- Jaw of a small robot gripper that picks up 20 mm cubes. Two face each other, and one stocked part must serve both sides: 300 a year.
- Datum: crank pivot, finger open; x forward, y outward.
- Crank: a tongue 3.1 mm thick with a 3.7 mm radius end, bored 2.95 for a 2.9 × 13 mm tapping screw.
- Guide link: pivot at x = 10.9, y = −5.0, on the same size of screw. Its fork has a 3.6 mm gap and ears of 4 mm radius, each 3.3 thick.
- From open to shut the finger turns 9° inward, and the crank pivot ends 12.8 mm from the gripper's centre plane. The jaws must meet there.
- Load: up to 40 N on the pad, about 32 mm ahead of the crank pivot, if the servo stalls wide open with only this finger blocked.

To serve both sides, the finger is the same above and below its middle plane: turned over, it becomes the opposite jaw.

It is 10.2 mm deep. At the crank it forms a fork with a 3.6 mm gap, whose ears take the screw's thread. At the guide link it has a 3.3 mm lug with a drilled 2.95 mm bore, because there the link is the fork.

The pad lies 27 to 36 mm ahead of the crank pivot and slopes about 8° outward when open. After the 9° turn it is nearly flat, and the tips touch first.

The weakest place is beside the lug, where the link's clearance leaves a strip about 3.4 mm thick. Counting that strip alone, 40 N × 21 mm gives roughly 43 MPa, close to what printed PLA bears, so this case is to be tested. The piece is PLA, printed on its back, so the layers run along that strip and the running faces stand upright. Recesses on both faces leave a 1.6 mm web and save weight.

CAD program (CadQuery, mm):

```python
"""Finger. The same above and below z = 0, so that one piece serves both sides."""

import math
import cadquery as cq

PIVOT_PILOT = 2.3
PIVOT_BORE = 2.95
LAYER, EAR_T, PALM_TOP, FORK_GAP = 3.3, 3.3, 5, 0.15
MID_LOW = PALM_TOP - LAYER
STACK_LOW, STACK_TOP = MID_LOW - FORK_GAP - EAR_T, PALM_TOP + FORK_GAP + EAR_T
STACK = STACK_TOP - STACK_LOW
MODULE = 0.8
TEETH = 17
GEAR_X, GEAR_Y = 79, MODULE * TEETH / 2
GUIDE_X, GUIDE_Y = 91.3, 4.5
CRANK_L, LINK_L, FINGER_PITCH, CRANK_OPEN = 23.8, 20.8, 12, 64.5
EYE_R = 3.7
LINK_EYE_R = 4
EAR_R = 4.2
FINGER = [(0, 4.1), (9, 3), (16, 2.9), (35.5, -0.4), (36, -7.1), (27.3, -8.3), (22.6, -4.2), (16, -5.6), (11, -5), (6, -2.6), (0, -4.1)]
FINGER_EDGE = 0.4
FINGER_RECESS = [(17, 0.4), (33, -2.2), (33.2, -5.2), (27.8, -5.8), (23.1, -2), (17, -3.3)]
LUG_WEB = [(3, 175), (3, -25), (5.2, -5), (7, 75), (5.2, 150)]  # from the link's pivot: distance, angle
RECESS_WEB = 1.6


def polar(r, angle):
    return cq.Vector(r * math.cos(math.radians(angle)), r * math.sin(math.radians(angle)))


def heading(v):
    return math.degrees(math.atan2(v.y, v.x))


def four_bar(angle):
    """The finger's crank pivot and link pivot, for a crank that stands at this angle."""
    a, c = cq.Vector(GEAR_X, GEAR_Y) + polar(CRANK_L, angle), cq.Vector(GUIDE_X, GUIDE_Y)
    d = (a - c).Length
    return a, c + polar(LINK_L, heading(a - c) - math.degrees(math.acos((d * d + LINK_L**2 - FINGER_PITCH**2) / (2 * d * LINK_L))))


CRANK_PIN, LINK_PIN = four_bar(CRANK_OPEN)


def eye(thickness):
    """The middle layer round a pivot, bevelled to find its way into the fork."""
    return cq.Workplane("XY").cylinder(thickness, EYE_R).edges("%CIRCLE").chamfer(0.3)


pin = LINK_PIN - CRANK_PIN
finger = (
    cq.Workplane("XY")
    .workplane(offset=-STACK / 2)
    .polyline(FINGER[::-1])
    .close()
    .extrude(STACK)
    .union(cq.Workplane("XY").cylinder(STACK, EAR_R))
    .faces("|Z")
    .edges()
    .chamfer(FINGER_EDGE)
)

# the fork for the crank
fork = 2 * (LAYER / 2 + FORK_GAP)
finger = finger.cut(cq.Workplane("XY").cylinder(fork, EAR_R + 0.1))
finger = finger.cut(cq.Workplane("XY").box(1.5 * EAR_R, 4 * EAR_R, fork))

finger = finger.cut(cq.Workplane("XY").cylinder(STACK, LINK_EYE_R + 0.5).translate(pin))
lug = (
    cq.Workplane("XY")
    .workplane(offset=-LAYER / 2)
    .polyline([(pin.x + polar(r, angle).x, pin.y + polar(r, angle).y) for r, angle in LUG_WEB])
    .close()
    .extrude(LAYER)
)
finger = finger.union(lug).union(eye(LAYER).translate(pin))

recess = (
    cq.Workplane("XY")
    .workplane(offset=RECESS_WEB / 2)
    .placeSketch(cq.Sketch().polygon(FINGER_RECESS[::-1] + FINGER_RECESS[-1:]).vertices().fillet(0.9))
    .extrude(STACK)
)
finger = finger.cut(recess).cut(recess.mirror("XY"))

result = (
    finger.copyWorkplane(cq.Workplane("XY", origin=(0, 0, STACK / 2)))
    .pushPoints([(pin.x, pin.y)])
    .hole(PIVOT_BORE)
    .pushPoints([(0, 0)])
    .hole(PIVOT_PILOT)
)
```
